Please design the back of a 20 mm square stepper motor; 1,000 a year, indoors, warm. All depths run from the stator's rear face, where the bore is honed to 11.12. The rotor has 0.06 of air in it and ends 1.6 short of that face.

A bearing, 9 outside, fills depth 0 to 4. Behind it come a wave washer, 0.22 when set, and a ring nut M9 x 0.5, 3 long, whose position varies by up to 0.5. The nut pushes back with 30 N, or 56 N in a stall.

Winding and circuit board reach 3.8, with soldered wires beyond, inside an octagon 17.7 across flats and outside a circle of 11.6 about the axis. A lead clamp 4.9 thick starts at depth 0 on one side. It is 9.6 wide at the motor's side face and 10.9 wide at 8.2 from the axis, and must resist a pull outward.

Four M2 screws on a 15.4 square have heads 3.5 x 1.3 seated at depth 5.8. Nothing may stand out of the back with the ring nut at its nominal depth.

Everything on the axis is bored in line: a spigot of 11.10 that centres the cap in the stator with 0.02 play, the 9 mm bearing seat inside it, and the M9 x 0.5 thread behind. The seat is 4.72 deep, which covers bearing, washer and 0.5 of adjustment. With the cap 7.7 thick, 2.98 of thread remains and the nut overlaps it by 2.5. It ends 0.48 below the back.

The octagonal cavity is 18 across flats and 5 deep, leaving 1.2 over the board for solder and wires. The window for the clamp is 9.8 wide at the side face and widens inward at 20 degrees, so a pull wedges the clamp instead of loading the joints.

Corner reliefs 1.9 deep put the screw heads at 5.8 and hide them by 0.6.

It is milled from 6061-T6, inside and dovetail first, then the back. At this volume a casting die has little to repay it.

The part in CadQuery (millimetres):

```python
"""Rear cap."""

import math
import cadquery as cq

EDGE = 0.3  # chamfer on the outer edges of the milled pieces
LEAD_IN = 0.3  # chamfer at the mouths of seats
CLEARANCE = {2: 2.2, 2.5: 2.7}
MOTOR_W, CORNER, CORNER_R = 20, 1.6, 1
REAR_T = 7.7
TIE_SQUARE, TIE_THREAD, RELIEF_W, RELIEF_R, RELIEF = 15.4, 2, 5, 3, 1.9
CAVITY_FLATS = 18
CAVITY_R = 2
REAR_CAVITY = 5
SPIGOT_PLAY = 0.02
SPIGOT_H = 0.7
SPIGOT_CHAMFER = 0.2
MOTOR_BEARING = (4, 9, 4, 1.6, 7)  # 684ZZ, rated 640 N running and 225 N standing
WAVE_H = 0.22
LOCK_THREAD = 9
LOCK_RANGE = 0.5  # what the nut can take up of the pack's and the caps' tolerances
POLES = 8
ROTOR_D = 11
AIR_GAP = 0.06
WINDOW_W = 9.8
DOVETAIL = 20
BOARD_HOLE_D = 11.6
STATOR_BORE_D = ROTOR_D + 2 * AIR_GAP
SPIGOT_D = STATOR_BORE_D - SPIGOT_PLAY
BEARING_SINK = MOTOR_BEARING[2]  # the bearing lies flush with the joint face
REAR_SEAT = BEARING_SINK + WAVE_H + LOCK_RANGE


def octagon(flats, corner_r, depth):
    """An eight-sided pocket below the joint face, with flats towards the sides."""
    return (
        cq.Workplane("XY")
        .polygon(POLES, flats / math.cos(math.pi / POLES))
        .extrude(-depth)
        .edges("|Z")
        .fillet(corner_r)
        .rotate((0, 0, 0), (0, 0, 1), 180 / POLES)
    )


def dovetail(low, depth, play=0):
    """The lead clamp's waist and its window in the rear cap, from the level low to the motor's side."""
    mouth = WINDOW_W / 2 - play
    root = mouth + (MOTOR_W / 2 - low) * math.tan(math.radians(DOVETAIL))
    return (
        cq.Workplane("XY")
        .polyline([(-root, low), (root, low), (mouth, MOTOR_W / 2), (-mouth, MOTOR_W / 2)])
        .close()
        .extrude(-depth)
    )


def corner_reliefs():
    return (
        cq.Workplane("XY", origin=(0, 0, -REAR_T))
        .rarray(MOTOR_W, MOTOR_W, 2, 2)
        .rect(2 * RELIEF_W, 2 * RELIEF_W)
        .extrude(RELIEF)
        .edges("|Z")
        .fillet(RELIEF_R)
    )


def cap_blank(thickness, cavity, seat_depth):
    """The cap before its thread, window, reliefs and screw holes. The joint face is z = 0 and the stator lies above it."""
    body = (
        cq.Workplane("XY")
        .rect(MOTOR_W, MOTOR_W)
        .extrude(-thickness)
        .edges("|Z")
        .chamfer(CORNER)
        .edges("|Z")
        .fillet(CORNER_R)
        .faces("<Z")
        .edges()
        .chamfer(EDGE)
    )
    spigot = (  # enters the stator's honed bore and keeps the air gap even
        cq.Workplane("XY", origin=(0, 0, SPIGOT_H))
        .circle(SPIGOT_D / 2)
        .extrude(-(SPIGOT_H + cavity))
        .faces(">Z")
        .edges()
        .chamfer(SPIGOT_CHAMFER)
    )
    return (
        body.cut(octagon(CAVITY_FLATS, CAVITY_R, cavity))
        .union(spigot)
        .faces(">Z")
        .workplane(origin=(0, 0, 0))
        .hole(MOTOR_BEARING[1], SPIGOT_H + seat_depth)
        .faces(">Z")
        .edges(cq.selectors.RadiusNthSelector(0))
        .chamfer(LEAD_IN)
    )


# the preload nut's thread runs out into the bearing's seat
lock_thread = (
    cq.Workplane("XY", origin=(0, 0, -REAR_T))
    .circle(LOCK_THREAD / 2)
    .extrude(REAR_T - REAR_SEAT)
)

result = (
    cap_blank(REAR_T, REAR_CAVITY, REAR_SEAT)
    .cut(lock_thread)
    .cut(dovetail(BOARD_HOLE_D / 2, REAR_CAVITY))
    .cut(corner_reliefs())
    .faces(">Z")
    .workplane(origin=(0, 0, 0))
    .rarray(TIE_SQUARE, TIE_SQUARE, 2, 2)
    .hole(CLEARANCE[TIE_THREAD])
)
```
